A coil turnstile is held to its foundation by six studs. Under each nut goes a washer that bridges the oversize hole in the floor plate.
- Stud M30; nut 46 across flats.
- Hole in the floor plate: 40 across. The stud may stand up to 5 mm off its centre, in any direction.
- When a full arm tips the machine, the worst stud is pulled with 15 kN.
- Two of the studs stand in pockets, with the nearest wall 70 from the hole's centre. The washer may turn with the nut.
- Dirty hall, with water on the floor at times.
- 60 a year.

The nut is hardly wider than the hole, so the washer does the bearing, and the worst case is a stud hard against the hole's edge. With a 31 hole on the M30 stud, the washer can then sit 5.5 off centre. At 70 across it still overlaps the plate by 35 − 20 − 5.5 = 9.5 on its narrow side. A standard M30 washer, 56 across, would keep only 2.5.

It is round, so it can turn with the nut in the pocket: it reaches 40.5 from the hole's centre at most, and the wall is at 70.

The thickness is 6. If the whole pull sheared it round the edge of the hole, that would be 15,000 / (π × 40 × 6) = 20 N/mm², so plain S235 is enough. Laser cutting makes outline and hole in one go, and needs no tool for 60 pieces a year. Paint keeps off rust.

CAD program (CadQuery, mm):

```python
"""Anchor washer."""

import cadquery as cq

ANCHOR_WASHER = (31, 70, 6)


def make_washer(hole, outside, thickness):
    return cq.Workplane("XY").circle(outside / 2).circle(hole / 2).extrude(thickness)


result = make_washer(*ANCHOR_WASHER)
```
